- Job: carry the waste bottle of a benchtop assay processor on the outside of an upright wall, so that a user can take it out without tools but a nudge can't dislodge it.
- Datum: the wall's outer face and the bottle's axis, 32.5 mm out from it. The wall is 6 mm aluminium plate.
- Bottle: neck 32 mm, collar 37 mm across, body 62 mm. The shoulder begins 6.5 mm below the collar.
- Load: 330 mL of waste plus the bottle, about 4 N.
- Room: a curved door closes round it; stay within 55 mm of the wall and 30 mm either side of the axis.
- Environment: indoors, drips of saline and serum.
- 30 a year.

The bottle hangs by its collar, so the shelf is a fork: 4 mm 6061 plate with a slot 32.4 mm wide, open at the outer end. The plate is cut to outline and the collar's seat is milled. Saline pits bare aluminium, so the shelf is then painted, with its threads masked.

The seat is 37.6 mm across and 1 mm deep. The fork runs 46 mm out, 4 mm past the seat's cut in each arm, so a 1 mm step there blocks the collar. The user lifts the bottle 1 mm and slides it out. With 3 mm of plate left under the collar, the shoulder has 3.5 mm of air, enough for that lift.

Two tabs, 8 mm wide, enter the wall with a little play and place the shelf; screws in two M2 threads in the rear edge clamp it to the wall. The threads lie 2 mm above the lower edge, on which the shelf tips, so the bottle pulls the two screws with 4 N x 32.5 / 2 = 65 N together, which M2 screws hold easily.

The model, in CadQuery:

```python
"""Waste shelf."""

import cadquery as cq

SIDES = (1, -1)
PITCH = 0.4
PLATE = 6
HALF = 140
SHELF_T, SHELF_R = 4, 67
COLLAR, COLLAR_SINK, COLLAR_PLAY = 2.5, 1, 0.6  # each bottle drops into a recess, and must be lifted to come out
TABS, SCREWS = 8, 19
WASTE_X, WASTE_NECK = 172.5, 32
WASTE_SHELF_L = 46
WASTE_SHELF_W = 48
SCREW_D, THREAD = 2, 6

bottle_x = WASTE_X - HALF
slot_w = WASTE_NECK + 0.4

# Tabs for the wall, and the slot in which a bottle hangs by its neck.
shelf = (
    cq.Workplane("XY")
    .box(WASTE_SHELF_L, WASTE_SHELF_W, SHELF_T, centered=(False, True, False))
    .pushPoints([(-PLATE / 2 + 0.25, s * TABS) for s in SIDES])
    .rect(PLATE - 0.5, TABS)
    .extrude(SHELF_T)
    .pushPoints([(bottle_x + SHELF_R / 2, 0)])
    .slot2D(SHELF_R + slot_w, slot_w)
    .cutBlind(SHELF_T)
    .edges("|Z and >X")
    .fillet(2)
)

# Tapped holes, each with the deeper hole that the tap goes into.
screws = cq.Workplane("YZ").pushPoints([(s * SCREWS, SHELF_T / 2) for s in SIDES])
shelf = shelf.cut(screws.circle(SCREW_D / 2).extrude(THREAD))
shelf = shelf.cut(screws.circle((SCREW_D - PITCH) / 2).extrude(THREAD + 4 * PITCH))

# Seat of the bottle.
recess = (
    cq.Workplane("XY", origin=(bottle_x, 0, SHELF_T))
    .circle((WASTE_NECK + 2 * COLLAR + COLLAR_PLAY) / 2)
    .extrude(-COLLAR_SINK)
)

result = shelf.cut(recess)
```
